Turning this piece in a barrel shuts off a drinking hose; it also carries the mouthpiece. Heights run from the barrel's zero plane, and distances from its axis.

- Barrel: bore 12 mm at the floor (−3.7), widening 0.6° a side up to 15.5, then flaring to a 14.5 mm groove from 17.1 to 17.65; above it a 14.0 mm bead at 17.9; top at 19, 17 mm across. The inlet, 4.2 mm, is at height 8.4, opposite the open mouthpiece.
- Floor lug, up to 3.2 high: 25° to 65° anticlockwise from the open mouthpiece, seen from above. Shut is 90° clockwise.
- O-ring 10 × 1.5. Silicone pad, 8.4 × 7.9 × 1.65 mm, curved to a 4.8 mm radius, covers the inlet when shut.
- Mouthpiece axis at height 28. Its stretchy sleeve starts 12 mm out, with a 12 mm bore.
- A sprung core, 8 mm tail, must stop at 23 mm. Its catches, 2.8 mm wide, move between 17 and 20.9. Spring: 7.6 mm across, from 10.5.
- 50 N along the mouthpiece, 1.4 N·m.
- 100,000 a year.

One acetal moulding does two jobs: a hollow stem that is the valve's plug, and a spigot for the mouthpiece. Acetal is stiff and turns easily in the barrel.

The stem runs with 0.1 mm a side. A 14.4 mm rib, ramped below and square above, snaps under the barrel's bead. The O-ring sits in a groove at 14.3, above the inlet. Pulled with 50 N, 13.7 mm higher up, the stem there sees about 8 MPa.

The port faces the inlet when open. The pad's pocket lies a quarter turn away and is 0.1 mm tighter all round, so it grips the pad. A 130° cut-out in the foot runs on the 40° lug and gives 90°.

On the spigot, a square-backed bead 15.6 mm across holds the sleeve. A step at 10.5 mm seats the spring, and two windows take the core's catches.

Two cores meet in the bend and a third forms the port. A small eyelet stands on the bend.

CAD program (CadQuery, mm):

```python
"""Elbow."""

from math import cos, radians, sin, sqrt, tan
import cadquery as cq

DRAFT = 0.6
LARGE_RING = 10
RING_GROOVE_W = 2.1
PLAY = 0.2
BARREL_D = 15.6
BARREL_TOP_D = 17
BARREL_H = 19
INLET_Z = 8.4
BARREL_BORE = 12
BARREL_FLOOR_Z = -3.7
PORT_D = 4.4
STEM_BORE, STEM_RING_Z, STEM_FOOT_Z = 6, 14.3, -3.2
SNAP_D, SNAP_Z, SNAP_RAMP = 14.4, 17.6, 1.7
SHUT_TURN, LUG_AT, LUG_ARC, LUG_Z = 90, 25, 40, 3.2
PAD_W = 7.9
PAD_H = 8.4
PAD_T = 1.65
PAD_SEAT_R = 4.8
PAD_GRIP = 0.1
FLANGE_T, ELBOW_D, ELBOW_R, ELBOW_Z, ELBOW_BORE = 1.8, 10.5, 6, 28, 5.9
EYE_D, EYE_HOLE, EYE_T, EYE_X, EYE_Z, EYE_BLEND = 7.8, 2.2, 2, -4.2, 32, 2.5
SHOULDER_D, SHOULDER_X, CUFF_X = 15.5, 10, 12
SPIGOT_D, SPIGOT_NECK_D, SPIGOT_END_X, SPIGOT_BEAD, SPIGOT_BEAD_X, SPIGOT_BEAD_L = 14, 12.8, 23, 0.8, 15.6, 3.9
BITE_LIFT = 2
CATCH_W = 2.8
CATCH_L = 1.9
CATCH_PLAY = 0.4
BITE_SPRING_D = 7.6
BITE_SPRING_L = 8.5
BITE_SPRING_X = 10.5
CORE_X = SPIGOT_END_X + BITE_LIFT
CORE_TAIL = BITE_SPRING_X + BITE_SPRING_L - CORE_X


def lean(height, angle=DRAFT):
    return height * tan(radians(angle))


def turned(outline, plane="XZ"):
    """Revolves an outline of (diameter, height) about the plane's y axis."""
    return cq.Workplane(plane).polyline([(d / 2, z) for d, z in outline]).close().revolve(360, (0, 0, 0), (0, 1, 0))


def ring_groove(d, ring, z):
    root_d = ring + 0.1
    return [(d, z - RING_GROOVE_W / 2), (root_d, z - RING_GROOVE_W / 2 + 0.05), (root_d, z + RING_GROOVE_W / 2 - 0.05), (d, z + RING_GROOVE_W / 2)]


def along_x(z):
    return cq.Plane((0, 0, z), (0, 0, 1), (0, 1, 0))


def barrel_bore(z):
    return BARREL_BORE + 2 * lean(z - BARREL_FLOOR_Z)


def stop_sector(arc, top):
    """A wedge that rises from the barrel's floor: the room that the stop lug runs in."""
    angles = [radians(LUG_AT + share * arc) for share in (0, 0.5, 1)]
    return (
        cq.Workplane("XY", origin=(0, 0, BARREL_FLOOR_Z))
        .polyline([(0, 0), *((BARREL_D * cos(a), BARREL_D * sin(a)) for a in angles)])
        .close()
        .extrude(top - BARREL_FLOOR_Z, taper=DRAFT)
    )


def saddle(seat_r, t, rim=0):
    """The pad's outline, less a rim, curved round the stem's -y side."""
    outline = cq.Workplane("XZ").slot2D(PAD_H - 2 * rim, PAD_W - 2 * rim, 90).extrude(BARREL_D)
    return (
        cq.Workplane("XY", origin=(0, 0, -PAD_H))
        .circle(seat_r + t).circle(seat_r).extrude(2 * PAD_H)
        .intersect(outline)
    )


def elbow_bores():
    """The stem's bore and the spigot's, bevelled where they meet in the bend; the step seats the bite spring."""
    bevel = (
        cq.Workplane(cq.Plane((0, 0, ELBOW_Z), (0, 1, 0), (1, 0, -1)))
        .workplane(offset=-0.3)
        .rect(2 * ELBOW_D, 2 * ELBOW_D).extrude(-ELBOW_D)
    )
    stem = turned([(0, STEM_FOOT_Z), (STEM_BORE + 0.7, STEM_FOOT_Z), (STEM_BORE, ELBOW_Z + 2), (0, ELBOW_Z + 2)])
    spigot = turned([(0, 0), (ELBOW_BORE - 0.3, 0), (ELBOW_BORE, BITE_SPRING_X), (BITE_SPRING_D + 0.6, BITE_SPRING_X),
                     (BITE_SPRING_D + 0.85, SPIGOT_END_X), (0, SPIGOT_END_X)], along_x(ELBOW_Z))
    return stem.cut(bevel), spigot.cut(bevel)


def spigot_bead(neck_d, d):
    """The outline of the bead that holds the sleeve: square behind, a ramp in front."""
    crest = d + 2 * SPIGOT_BEAD
    return [(neck_d, SPIGOT_BEAD_X), (crest, SPIGOT_BEAD_X + 0.1), (crest, SPIGOT_BEAD_X + 0.7), (d, SPIGOT_BEAD_X + SPIGOT_BEAD_L)]


low, high, top = barrel_bore(STEM_FOOT_Z) - PLAY, barrel_bore(STEM_RING_Z) - PLAY, BARREL_H + FLANGE_T
barrel = turned([(0, STEM_FOOT_Z), (low - 0.8, STEM_FOOT_Z), (low, STEM_FOOT_Z + 0.6), *ring_groove(high, LARGE_RING, STEM_RING_Z),
                 (high, SNAP_Z - SNAP_RAMP - 0.2), (SNAP_D, SNAP_Z - 0.3), (SNAP_D, SNAP_Z), (high, SNAP_Z + 0.05), (high, BARREL_H + 0.05),
                 (BARREL_TOP_D - 0.6, BARREL_H + 0.1), (BARREL_TOP_D, BARREL_H + 0.4), (BARREL_TOP_D, top - 0.5), (BARREL_TOP_D - 1, top - 0.1), (0, top + 0.1)])

path = (
    cq.Workplane("XZ")
    .moveTo(0, BARREL_H)
    .lineTo(0, ELBOW_Z - ELBOW_R)
    .tangentArcPoint((ELBOW_R, ELBOW_Z), relative=False)
    .lineTo(CUFF_X, ELBOW_Z)
)
bend = cq.Workplane("XY", origin=(0, 0, BARREL_H)).circle(ELBOW_D / 2).sweep(path)

spigot = turned([(0, SHOULDER_X - 0.2), (SHOULDER_D - 1.4, SHOULDER_X), (SHOULDER_D, SHOULDER_X + 0.8), (SHOULDER_D, CUFF_X - 0.05), (SPIGOT_NECK_D, CUFF_X),
                 *spigot_bead(SPIGOT_NECK_D, SPIGOT_D), (SPIGOT_D, SPIGOT_END_X - 1), (SPIGOT_D - 1.2, SPIGOT_END_X), (0, SPIGOT_END_X)], along_x(ELBOW_Z))

# the eyelet, blended into the bend
eye_plane = cq.Workplane("XZ", origin=(0, EYE_T / 2, 0))
eye_r = ELBOW_R + ELBOW_D / 2 - 0.3
eye_root = cq.Vector(EYE_X + EYE_D / 2, 0, EYE_Z - EYE_D / 2)
eye = (
    eye_plane
    .moveTo(ELBOW_R, ELBOW_Z - ELBOW_R)
    .lineTo(ELBOW_R - eye_r, ELBOW_Z - ELBOW_R)
    .threePointArc((ELBOW_R - eye_r * sqrt(0.5), ELBOW_Z - ELBOW_R + eye_r * sqrt(0.5)), (ELBOW_R, ELBOW_Z - ELBOW_R + eye_r))
    .close()
    .extrude(EYE_T)
    .union(eye_plane.moveTo(EYE_X + EYE_D / 4, EYE_Z - EYE_D / 4).slot2D(EYE_D + EYE_D / sqrt(2), EYE_D, -45).extrude(EYE_T))
)
eye = eye.edges("|Y").sort(lambda e: (e.Center() - eye_root).Length)[:2].fillet(EYE_BLEND)
eye = (
    eye
    .cut(eye_plane.moveTo(EYE_X, EYE_Z).circle(EYE_HOLE / 2).extrude(EYE_T))
    .cut(eye_plane.moveTo(ELBOW_R, ELBOW_Z - ELBOW_R).circle(ELBOW_R).extrude(EYE_T))
)

# windows for the core's catches, which the sleeve covers
window_l = BITE_LIFT + CATCH_L + CATCH_PLAY
window_w = CATCH_W + PLAY / 2
windows = (
    cq.Workplane("XZ", origin=(CORE_X + CORE_TAIL - BITE_LIFT + window_l / 2, SPIGOT_D, ELBOW_Z))
    .rect(window_l + 2 * lean(SPIGOT_D), window_w + 2 * lean(SPIGOT_D))
    .extrude(SPIGOT_D, taper=DRAFT)
    .mirror("XZ", (0, 0, 0), union=True)
)

stem_bore, spigot_bore = elbow_bores()
port = turned([(0, 0), (PORT_D - 0.2, 0), (PORT_D + 0.1, BARREL_D / 2), (0, BARREL_D / 2)],
              cq.Plane((0, 0, INLET_Z), (0, 0, -1), (0, 1, 0)))

elbow = (
    barrel.union(bend).union(spigot).union(eye)
    .cut(windows)
    .cut(stem_bore)
    .cut(spigot_bore)
    .cut(port)
    .cut(saddle(PAD_SEAT_R, 2 * PAD_T, PAD_GRIP).translate((0, 0, INLET_Z)))
    .cut(stop_sector(LUG_ARC + SHUT_TURN, LUG_Z + 2 * PLAY))
)

result = elbow
```
